Job: carry torque from a gear motor's shaft to a plastic track sprocket, and carry the sprocket itself. Distances run outward from the gearbox's face.

- Shaft: 6 diameter, ends at 21. Its last 12 has a flat that leaves 5.5 across. A 12 mm boss reaches to 6, and screw heads to 6.2, on a 31 circle whose centre lies 7 off the shaft's.
- Sprocket: two halves with hubs that touch, together from 31.4 to 47.4. Their common bore is 7 round with two flats 5.5 apart. The sprocket's bell leaves 24 diameter free inboard of the hubs.
- An M3 x 8 screw with a 9 mm captive washer, 1.1 thick in all, retains the sprocket from outside. It mustn't squeeze the plastic.
- Stall torque is 0.65 N m. The track pulls 27 N sideways at 42.

It must come off with a screwdriver. Dry rooms; 4,000 a year, two a robot.

A round body with a bore at one end and a keyed stem at the other is a lathe part. I turn it from 6061-T6 bar, mill the two flats, drill and tap the cross hole in a jig, and anodise it.

The body is 14 in diameter, so the wall round the 6 mm bore is 4 mm and gives an M3 lock screw eight turns. The screw bears on the shaft's flat. Its tip is about as wide as the thread's core, 2.4 mm, so at stall the tip's edge takes about 650 / 1.2 = 540 N, well within an M3 screw.

The stem fills both hubs, 7 round and 5.5 across flats, so the two halves stay in line. It is 16.3 long, turned to within 0.05. A stem exactly as long as the hubs, 16 mm, falls short: two moulded hubs that are each 0.1 over length stand 0.2 proud of it, and the washer squeezes them. At 16.3 the washer seats on the stem's end, and the hubs bear no preload and have about 0.3 of end play. At the stem's root the track's pull makes 27 x 10.6 = 290 N mm, about 10 MPa. The hole in the stem's end has 8.5 of thread for the 6.9 of screw that enters.

The part in CadQuery (millimetres):

```python
"""Coupling. The bore takes the 6 mm D-shaft; the lock screw comes from +y onto its flat.
z runs outward from the bore's mouth, which stands 8.9 from the gearbox's face."""

import cadquery as cq

M3 = 3
M3_CORE = 2.5
LEAD_IN = 0.4
SHAFT_D = 6
COUPLING_D = 14
COUPLING_L = 22.5
COUPLING_BORE_L = 14
BORE_DRILL = 5.8
LOCK_Z = 5
STEM_D, STEM_AF, STEM_THREAD, STEM_DRILL = 7, 5.5, 8.5, 11
SPROCKET_HUB = (6, 22)  # from the sprocket's inner face, which lies 25.4 from the gearbox's
HUB_PLAY = 0.3  # end play of the hubs; turn the stem's length to within 0.05
STEM_L = SPROCKET_HUB[1] - SPROCKET_HUB[0] + HUB_PLAY  # longer than the hubs, so that the screw's washer seats on the stem and not on them

end = COUPLING_L + STEM_L

# The two flats key both sprocket halves to the coupling, teeth in line.
stem = (
    cq.Workplane("XY")
    .circle(STEM_D / 2)
    .extrude(end)
    .faces(">Z")
    .edges()
    .chamfer(LEAD_IN)
    .intersect(cq.Workplane("XY").rect(2 * STEM_D, STEM_AF).extrude(end))
)

lock_hole = cq.Workplane("XZ", origin=(0, 0, LOCK_Z)).circle(M3 / 2).extrude(-COUPLING_D)

coupling = (
    cq.Workplane("XY")
    .circle(COUPLING_D / 2)
    .extrude(COUPLING_L)
    .edges("%CIRCLE")
    .chamfer(LEAD_IN)
    .union(stem)
    .faces("<Z")
    .workplane()
    .hole(SHAFT_D, COUPLING_BORE_L)
    .faces("<Z")
    .workplane()
    .hole(BORE_DRILL, COUPLING_BORE_L + 1)
    .faces("<Z")
    .edges(cq.selectors.RadiusNthSelector(0))
    .chamfer(LEAD_IN)
    .faces(">Z")
    .workplane()
    .hole(M3, STEM_THREAD)
    .faces(">Z")
    .workplane()
    .hole(M3_CORE, STEM_DRILL)
    .cut(lock_hole)
)

result = coupling
```
